The part holds a frameless motor's stator and rear bearing in a robot joint, and takes their heat to the housing. Heights run rearward from the front plate's rear face; 0° is +x.

- Stator 85 × 23 mm, from 5 to 28 mm, bonded. Windings, 80.6 mm across, reach 33.5 mm. Peak torque 7 N m.
- Front plate: pilot 85.02 mm, 3 mm long, centres this part.
- Housing: bore 110 mm to a ledge at 4.5 mm, opening 91 mm beyond.
- Twelve M4 screws pass on a 102 mm circle, from 60°; two M3 at radius 50.8 mm, 75° and 255°.
- Bearing 42 × 7 mm from 36.5 mm, pushed rearward with 300 N.
- M3 threads at 42.5 mm: radius 39.5 mm at 0°, 120°, 240°; (−36, ±12), (−9, −38.5), (14, −38.5).
- Leads leave at −15°, height 30.75 mm, through a 9 mm bush.
- 1,000 a year.

Stator and bearing must share one axis, so I make a cup whose bores all open to the front and can be turned in one clamping. Aluminium conducts the motor's heat to the ledge.

The stator's bore is 85.06 mm, which leaves a 0.03 mm glue line. The bond is hardly loaded: 7,000 / (42.5 × π × 85 × 23) = 0.03 MPa. A shoulder at 28 mm stops the stack, and behind it the bore narrows to 81.6 mm round the windings.

The cup is 90 mm outside, to slide through the 91 mm opening, with a wall of about 2.5 mm. Its flange fills the 4.5 mm up to the ledge. At 109.8 mm it is loose in the housing, so the pilot alone centres it.

The floor is 6 mm thick and takes the seven M3 threads. A 50 mm neck stands 2.5 mm behind it, so that the bearing has its full seat and a 1.5 mm lip against the 300 N.

The model, in OpenSCAD:

```openscad
// Elbow stator carrier. z runs rearward, and the front plate's rear face, from which the brief counts heights, lies at z = -18.

$fn = 96;

eps = 0.01;

LEAD = 0.5;  // lead-in chamfer
BOND = 0.03;  // glue line
CLEAR_3 = 3.4;
CLEAR_4 = 4.5;

bearing = 42;
seal = 37;
hub = 50;
pin_r = 32;
post_r = 39.5;
posts = [0, 120, 240];
lead_hole = 9;
lead_angle = -15;
bridge_screws = [[-9, -38.5], [14, -38.5]];

BEARING_W = 7;
CARRIER_WALL = 2.5;
CARRIER_FLOOR = 6;
PLATE_WEB = 2.5;
BRAKE_HOLES = [[-4, -12], [-4, 12]];
GEAR_SCREWS = 12;

gear = 110;
gear_pcd = 102;
gear_l = 34;
spline_z = -56;
plate_t = 4;
flange_t = 4.5;
stator = 85;
stack = 23;
coil = 5.5;
coil_gap = 3;
stack_rim = 2.2;
pillars = [45, 135, 225, 315];

gear_back = spline_z + gear_l;
carrier_z = gear_back + plate_t;
ledge = carrier_z + flange_t;
stack_z = gear_back + PLATE_WEB + 1 + coil;
floor_z = stack_z + stack + coil + coil_gap;  // rear bearing
back = floor_z + CARRIER_FLOOR;
carrier_r = stator / 2 + CARRIER_WALL;
coil_room = stator / 2 - stack_rim + 0.5;
lead_z = stack_z + stack + coil / 2;

function polar(r, angle) = [r * cos(angle), r * sin(angle)];

function spaced(count, start = 0) = [for (k = [0 : count - 1]) start + k * 360 / count];

module carrier_outline() {
    stop = stack_z + stack;
    lip = floor_z + BEARING_W;
    top = lip + 1.5;
    rim = gear / 2 - 0.1;
    seat = stator / 2 + BOND;

    polygon([
        [seat, carrier_z + LEAD], [seat + LEAD, carrier_z],
        [rim, carrier_z],
        [rim, ledge - LEAD], [rim - LEAD, ledge],
        [carrier_r, ledge],
        [carrier_r, back - LEAD], [carrier_r - LEAD, back],
        [hub / 2, back],
        [hub / 2, top - LEAD], [hub / 2 - LEAD, top],
        [seal / 2, top],
        [seal / 2, lip],
        [bearing / 2, lip],
        [bearing / 2, floor_z + LEAD], [bearing / 2 + LEAD, floor_z],
        [coil_room, floor_z],
        [coil_room, stop],
        [seat, stop]
    ]);
}

module gear_holes() {
    for (a = spaced(GEAR_SCREWS, pillars[0] + 180 / GEAR_SCREWS))
        translate(concat(polar(gear_pcd / 2, a), carrier_z - eps))
            cylinder(d = CLEAR_4, h = flange_t + 2 * eps);
}

module motor_screws() {
    for (a = spaced(2, pillars[0] + 360 / GEAR_SCREWS))
        translate(concat(polar(gear_pcd / 2 - 0.2, a), carrier_z - eps))
            cylinder(d = CLEAR_3, h = flange_t + 2 * eps);
}

module floor_holes() {
    board_posts = [for (a = posts) polar(post_r, a)];
    brake_posts = [for (p = BRAKE_HOLES) [p[0] - pin_r, p[1]]];
    depth = CARRIER_FLOOR + 2;

    for (p = concat(board_posts, brake_posts, bridge_screws))
        translate([p[0], p[1], back - depth])
            cylinder(d = 3, h = depth + eps);
}

module lead_opening() {
    rotate([0, 0, lead_angle])
        translate([carrier_r + 1, 0, lead_z])
            rotate([0, -90, 0])
                cylinder(d = lead_hole, h = 8);
}

difference() {
    rotate_extrude($fn = 240) carrier_outline();
    gear_holes();
    motor_screws();
    floor_holes();
    lead_opening();
}
```
